- Cover on the left flank of a restaurant robot, at its widest point. It takes the scuffs from chairs and table legs, and hides most of a gap that could pinch fingers.
- It sits on the rear skirt, a nearly upright plastic wall 3.5 mm thick. Over the 100 mm behind the holes, the wall curves in by about 7 mm.
- Datum: the lower of two 6.6 mm holes in that wall. The other is 52 mm straight above. The back of the wall can be reached before the skirt is fitted.
- The gap runs upright from 25 to 33.5 mm ahead of the holes. Beyond it, flush with the wall, is a bumper that slides 8 mm back and must stay free.
- The skirt reaches 73 mm below the datum and about 120 mm above.
- White, like the robot's upper body; cleaned daily; replaced when scratched.
- 2,000 a year.

Since it is there to be scratched and replaced, it is a separate shallow cap, injection-moulded in white ABS with a 2.5 mm wall. A plain disc of 170 mm fits the height of the skirt and covers the middle 138 mm or so of the gap. It stands about 7 mm proud at the top, 10 mm at the front and 15 mm at the rear, where the skirt curves away. A rim rounded to 4 mm lets a 25 mm chair leg that lies against the skirt slide off the front, but a 16 mm one meets such a round only about 9° off square and can catch. At the rear it is steeper still: when the robot backs or turns, even the 25 mm leg meets it square and catches. So the rim has a 45° bevel instead, which starts about 3 mm off the skirt all the way round: about 4 mm deep at the top, 7 mm at the front and 12 mm at the rear. The 25 mm leg meets the bevel itself. The 16 mm one meets the edge where the bevel starts, about 39° off the line of the skirt, as sin 39° = (8 - 3) / 8. The skirt itself slopes by up to about 5° there, which leaves 34° off square when the robot drives straight. Only a friction above tan 34° = 0.67 would hold it there, and wood or steel on ABS has about 0.3 to 0.5. The hollow is bevelled alike, to keep the 2.5 mm wall.

The back edge follows the skirt's curve at a distance of 0.8 mm. The disc reaches over the bumper, and this clearance lets the bumper slide beneath it.

Two bosses bear on the skirt and hold that distance. Their thinner ends, 6.2 to 6.4 mm, pass through the holes and stop 0.2 mm short of the wall's back. Tapping screws with wide washers then clamp the wall, from inside, and no screw shows. The bosses and rim are drafted along one direction, so a simple two-part mould makes it.

The part in CadQuery (millimetres):

```python
"""Left disc. The origin is on the floor, midway between the drive wheels; x points to the robot's right, y forward and z up.
The datum, the lower hole, is at y = 108, z = 98, where the wall's outside lies at about x = -256."""

import math
import cadquery as cq

WIDTH = 531
DEPTH = 519
BASE_WALL = 3.5
SKIRT_Z = 25
REAR_EDGE_Z = 155
SKIRT_DRAFT = math.tan(math.radians(1.2))
TAIL, NOSE, BROW = DEPTH / 2, 247, 237
BUMPER_LEAD = 18.5  # the front of the skirt's outline is moved so far forward, for the bumper
BASE_ROWS = [
    (0, -TAIL, 155, 0, -251, 210, 0, -185, 0, -140), (60, -TAIL, 155, 60, -251, 210, 50, -185, 35, -140),
    (125, -257, 155, 123, -249, 210, 100, -184, 68, -139), (186, -245, 155, 182, -238, 210, 143, -180, 92, -134),
    (221, -206, 155, 214, -202, 213, 168, -162, 105, -120), (235, -140, 157, 229, -138, 223, 186, -124, 110, -95),
    (244, -70, 168, 239, -68, 237, 200, -64, 113, -52), (251, 0, 196, 248, -2, 258, 210, -2, 115, 0),
    (256, 45, 213, 252, 46, 288, 213.6, 46, 115, 48), (258, 72, 219, 253, 72, 328, 214.2, 72, 115, 82),
    (259, 94, 221, 252, 80, 375, 214.7, 80, 115, 101), (259, 109, 220, 250, 81.5, 430, 215.4, 81.5, 115, 113),
    (259, 122, 218, 248, 85, 470, 216, 85, 115, 123), (259, 135, 213, 248, 152, 470, 216, 152, 115, 132),
    (259, 149, 206, 250, 159, 430, 215.4, 159, 115, 141), (258, 164, 196, 252, 167.5, 375, 214.7, 167.5, 115, 151),
    (257, 180, 179, 253, 177, 315, 213.8, 177, 114, 161), (254, 199, 152, 251, 190, 262, 210, 188, 112, 169),
    (244, 218, 137, 238, 208, 229, 194, 197, 107, 175), (216, 237, 135, 209, 228, 212, 168, 202, 97, 178),
    (165, NOSE, 135, 162, BROW, 210, 130, 204, 80, 180), (110, NOSE, 135, 110, BROW, 210, 90, 204, 57, 180),
    (55, NOSE, 135, 55, BROW, 210, 46, 204, 30, 180), (0, NOSE, 135, 0, BROW, 210, 0, 204, 0, 180)]
DISC_D, DISC_Y, DISC_Z, DISC_WALL, DISC_GAP = 170, 92, 122, 2.5, 0.8
DISC_EDGE = 3  # the rim's bevel starts so far off the skirt, so that chair legs slide off
DISC_SCREWS = [(108, 98), (108, 150)]  # y, z
X = cq.Vector(1, 0, 0)
Z = cq.Vector(0, 0, 1)
LIDAR_SLOT_Y = 190


def curve(poles):
    """A smooth closed curve inside a polygon."""
    count = len(poles)
    following = poles[1:] + poles[:1]
    points = [(a + b * 4 + c) * (1 / 6) for a, b, c in zip(poles, following, following[1:] + following[:1])]
    tangents = [(poles[2] - poles[0]) * 0.5] + [None] * (count - 1)
    parameters = [float(k) for k in range(count + 1)]
    return cq.Edge.makeSpline(points, tangents=tangents, periodic=True, parameters=parameters, scale=False)


def eased(rings, steps):
    """Rings at close steps on smooth curves inside the given ones: a loft through few sections bulges."""
    rings = [[a * 2 - b for a, b in zip(*rings[:2])], *rings, [b * 2 - a for a, b in zip(*rings[-2:])]]
    out = []
    for k in range((len(rings) - 3) * steps + 1):
        span = min(k // steps, len(rings) - 4)
        t = k / steps - span
        share = ((1 - t) ** 3 / 6, (3 * t ** 3 - 6 * t * t + 4) / 6, (-3 * t ** 3 + 3 * t * t + 3 * t + 1) / 6, t ** 3 / 6)
        out.append([a * share[0] + b * share[1] + c * share[2] + d * share[3] for a, b, c, d in zip(*rings[span:span + 4])])
    return out


def loft(rings):
    """A smooth solid through closed curves inside the rings."""
    return cq.Solid.makeLoft([cq.Wire.assembleEdges([curve(ring)]) for ring in eased(rings, 3)])


def heading(before, at, after):
    """The mean way of a polygon at a corner; shorter than 1 where it turns."""
    return ((at - before).normalized() + (after - at).normalized()) * 0.5


def skirt_body(wall=0):
    """The grey tub of the base; with wall, the room inside it."""
    half = [cq.Vector(x - SKIRT_DRAFT * (z - REAR_EDGE_Z) * (abs(y) < 200), y + BUMPER_LEAD * (y > LIDAR_SLOT_Y), 0) for x, y, z, *_ in BASE_ROWS]
    plan = half + [cq.Vector(-p.x, p.y, 0) for p in half[-2:0:-1]]
    plan = plan[32:] + plan[:32]  # the loft closes in the gap between the skirt's halves
    inward = [Z.cross(heading(*[plan[(j + n) % len(plan)] for n in (-1, 0, 1)])).normalized() for j in range(len(plan))]
    levels = [(SKIRT_Z + wall, 10 + wall / 2), (SKIRT_Z + 3 + wall, 2 + wall), (SKIRT_Z + 16, wall), (60, wall), (110, wall), (170, wall), (235 + wall, wall)]
    return loft([[p + n * (inset + SKIRT_DRAFT * (REAR_EDGE_Z - z)) + Z * z for p, n in zip(plan, inward)] for z, inset in levels])


SKIRT = skirt_body()


def peg(at, way, length, d, tip):
    """A round boss from a point along a way; tip is its far diameter, for draft."""
    return cq.Solid.makeCone(d / 2, tip / 2, length, cq.Vector(*at), way)


def skirt_x(y, z):
    """Where the skirt's right side lies."""
    line = cq.Edge.makeLine(cq.Vector(0, y, z), cq.Vector(WIDTH, y, z))
    return max(v.X for v in line.intersect(SKIRT).Vertices())


def under_bevel(wall=0):
    """All that lies under the rim's 45 degree bevel, which follows the skirt; with wall, the room inside it."""
    rings = [[], []]
    for k in range(48):
        way = cq.Vector(0, math.cos(k * math.pi / 24), math.sin(k * math.pi / 24))
        rim = cq.Vector(0, DISC_Y, DISC_Z) + way * (DISC_D / 2)
        start = skirt_x(rim.y, rim.z) + DISC_EDGE - wall * math.sqrt(2)
        for ring, x in zip(rings, (WIDTH / 2 - 40, WIDTH / 2 + 1)):
            ring.append(rim + way * (start - x) + X * x)
    return loft(rings)


def disc_body(wall=0):
    """The side disc before it is trimmed to the skirt; with wall, its hollow."""
    body = peg((WIDTH / 2 - wall, DISC_Y, DISC_Z), X * -1, 30, DISC_D - 2 * wall - 1, DISC_D - 2 * wall + 1)
    return cq.Workplane(obj=body).intersect(under_bevel(wall))


def make_right_disc():
    disc = disc_body().cut(disc_body(DISC_WALL)).cut(skirt_body(-DISC_GAP))
    for y, z in DISC_SCREWS:  # bosses that pass through the skirt
        x = skirt_x(y, z)
        disc = (
            disc
            .union(peg((x + 0.08, y, z), X, WIDTH / 2 - 1 - x, 8, 8.4))
            .union(peg((x - BASE_WALL + 0.2, y, z), X, BASE_WALL, 6.2, 6.4))
            .cut(peg((x - BASE_WALL + 0.2, y, z), X, WIDTH / 2 - x + 0.6, 2.4, 2.2))
        )
    return disc


result = make_right_disc().mirror("YZ")
```
